- Under a robot's right thigh a sensor plug looks out. Cover it, and hold its 5 mm lead so that a tug doesn't reach the plug.
- Datum: the plug's middle on the thigh's underside. Measure toward the knee, inboard, and down.
- Plug: 5 across, 1 proud.
- Thigh: an oval, 64 wide and 76 deep, with corners of 28. It is made of two parts that meet 14 toward the knee.
- Threads: two M3 in the knee-side part, 19 toward the knee, 4 to each side; the wall is 2.5 thick.
- Lead: comes from the hip side, from a point 30 inboard, 14 down and 68 toward the hip.
- Shank, with the knee bent as far as its buffers give: 9 down at 27 toward the knee, 12 down at 15. From there its face runs on down, leaning 40° toward the hip from square to the thigh.
- Indoors, with dust and knocks; 20 a year.

The lead has to turn from the thigh's side into a plug that faces straight down, in a space that the shank nearly closes. That needs a curved bore in a body with no flat sides, which printing in PA12 gives without tooling.

A shallow tongue lies on the knee-side part and takes the two M3 screws. Their heads sit on a 2.5 mm floor, in a channel that opens downward for the key, and outboard. The body starts where the shank falls away, and its edge is cut to the same 40°.

From there it tapers to a snout that leans inboard, toward the lead. A straight bore from the snout to the plug would leave the lead its whole 58° turn within 2.5 mm of the plug's face. That is a radius of 4.5 mm, where a 5 mm lead needs about 15. So the bore runs down from the plug and round toward the snout on a 15 mm radius, through 70°. It's 6 mm wide so that the lead can be threaded.

A bore alone doesn't clamp the lead, and a tug would reach the plug. The snout widens too fast for an even groove, so it ends in a round spout that stands out 12.5 mm. The spout's last 7.5 mm is cut away on its lower side as far as the bore's middle. That leaves a trough 3 mm deep, out of which the lead stands 2 mm, so that a tie presses on the lead and not on the trough's edges. Round the spout's back runs a groove 3 mm wide and 1 mm deep, where a 2.5 mm cable tie binds the lead. The tie is drawn tight last, with the boot screwed on.

Drawn to 40 N, half of what it bears, the tie crosses to the lead at 22° and presses on it with 2 × 40 × sin 22° = 30 N. At a friction of 0.3, under the tie and in the trough, that holds 2 × 0.3 × 30 = 18 N off the plug. The brief doesn't say how hard a tug is, so the tie's hold is still to be tested. A 7 mm pocket clears the plug.

The boot bears only on the part that it's screwed to. Over the other it stands 0.4 mm off, so a small step at the joint can't rock it.

The model, in CadQuery:

```python
"""Right sensor boot. z points to the knee, x inboard and -y down; the brief's datum, the plug's middle, lies at (0, -38, 156)."""

import math
import cadquery as cq

Y = cq.Vector(0, 1, 0)


def sin(angle):
    return math.sin(math.radians(angle))


def cos(angle):
    return math.cos(math.radians(angle))


def both(*points):
    """The points and their mirror images in x."""
    return [(side * x, *rest) for x, *rest in points for side in (1, -1)]


CLEARANCE = {2: 2.4, 2.5: 2.9, 3: 3.4, 4: 4.5, 5: 5.5, 6: 6.6, 8: 9}
THIGH_W = 64
THIGH_H = 76
THIGH_R = 28
TUBE_END = 170
BOOT_SCREWS, BOOT_FLOOR = both((4, -THIGH_H / 2, 175)), 2.5
SENSOR_SOCKET, SENSOR_SOCKET_D = (0, -THIGH_H / 2, 156), 5
LEAD_D = 5


def oval(z, height, inset=0):
    """The thigh's outline, extruded up from z."""
    return (
        cq.Workplane("XY", origin=(0, 0, z))
        .rect(THIGH_W - 2 * inset, THIGH_H - 2 * inset)
        .extrude(height)
        .edges("|Z")
        .fillet(THIGH_R - inset)
    )


BOOT_TIP, BOOT_BEND = cq.Vector(-15, -61, 129), cq.Vector(SENSOR_SOCKET) - Y * 12  # the bore runs down from the plug, and turns toward the tip about the bend's corner
BOOT_WAY = (BOOT_TIP - BOOT_BEND).normalized()
BOOT_BORE, BOOT_BEND_R = LEAD_D + 1, 15
BOOT_SPOUT = (5, 7, 10, 12.5)  # beyond the tip, along the bore: the trough's start, the tie's groove from and to, and the spout's end
BOOT_LEAN = -25  # it wraps the inboard corner of the thigh's knee-side part
BOOT_TONGUE = [(186, -10, -31, 32, 18), (179, -11, -31, 42, 21), (170, -12, -31, 47, 23)]
BOOT_BODY = [(171, -12, -34, 48, 29), (158, -12.5, -41.5, 41, 32), (143, -14, -51, 29, 26), (BOOT_TIP.z, BOOT_TIP.x, BOOT_TIP.y, 15, 14)]
BOOT_FLAT = (-49, 40, 20)  # on the step's edge, clear of the shank when the buffers give: the y where it begins, its slope from the step's face, and its reach


def lofted(rows):
    """A loft through leaning rounded rectangles: rows (z, x, y, wide, deep)."""
    sections = [
        cq.Sketch()
        .rect(wide, deep)
        .vertices()
        .fillet(deep / 3)
        .moved(cq.Location(cq.Vector(x, y, z), cq.Vector(0, 0, 1), BOOT_LEAN))
        for z, x, y, wide, deep in rows
    ]
    wires = [face.outerWire() for sketch in sections for face in sketch]
    return cq.Workplane(obj=cq.Solid.makeLoft(wires))


def make_left_sensor_boot():
    """The left boot, which is mirrored below; here inboard is -x. It lies under the thigh, over the sensor's plug, and its snout leans inboard, toward the lead."""
    boot = lofted(BOOT_TONGUE).union(lofted(BOOT_BODY))

    (y, slope, reach), step_z = BOOT_FLAT, BOOT_BODY[0][0]
    flat = (
        cq.Workplane("YZ")
        .polyline([(y, step_z), (y - reach * cos(slope), step_z), (y - reach * cos(slope), step_z - reach * sin(slope))])
        .close()
        .extrude(THIGH_W, both=True)
    )
    boot = boot.cut(flat)
    boot = boot.cut(oval(100, 100))
    boot = boot.cut(oval(100, TUBE_END + 1 - 100, -0.4))  # it bears on the thigh's knee-side part alone

    x, y, z = SENSOR_SOCKET
    socket = cq.Workplane("XZ", origin=(x, y + 2, z)).circle((SENSOR_SOCKET_D + 2) / 2).extrude(2 + 7)
    boot = boot.cut(socket)

    trough, groove, groove_end, end = BOOT_SPOUT
    along = cq.Plane(origin=BOOT_TIP, xDir=BOOT_WAY.cross(Y), normal=BOOT_WAY)  # its y points down
    spout = (
        cq.Workplane(cq.Plane(origin=BOOT_TIP, xDir=along.xDir, normal=along.yDir * -1))
        .polyline([
            (0, -5), (5.5, -5), (5.5, 4.5), (6.5, groove), (5.5, groove),
            (5.5, groove_end), (6.5, groove_end), (6.5, end), (0, end),
        ])
        .close()
        .revolve(360, (0, 0), (0, 1))
    )
    boot = boot.union(spout)

    path = cq.Wire.makePolygon([cq.Vector(SENSOR_SOCKET), BOOT_BEND, BOOT_TIP + BOOT_WAY * (2 * end)]).fillet(BOOT_BEND_R)
    bore = cq.Workplane("XZ", origin=SENSOR_SOCKET).circle(BOOT_BORE / 2).sweep(path)
    boot = boot.cut(bore)

    # the trough, in which a cable tie binds the lead
    boot = boot.cut(
        cq.Workplane(along).workplane(offset=trough).box(20, 10, 2 * end, centered=(True, False, False))
    )

    # the screws' heads lie in a channel that is open outboard
    x, y, z = BOOT_SCREWS[0]
    x0, x1 = -x - 4, THIGH_W / 2
    channel = (
        cq.Workplane("XZ", origin=((x0 + x1) / 2, y - BOOT_FLOOR, z))
        .rect(x1 - x0, 8)
        .extrude(15)
        .edges("|Y")
        .fillet(3.5)
    )
    screws = (
        cq.Workplane("XZ", origin=(0, y + 0.5, z))
        .pushPoints([(screw[0], 0) for screw in BOOT_SCREWS])
        .circle(CLEARANCE[3] / 2)
        .extrude(BOOT_FLOOR + 0.5)
    )
    return boot.cut(channel).cut(screws)


part = make_left_sensor_boot()

result = part.mirror("YZ")
```
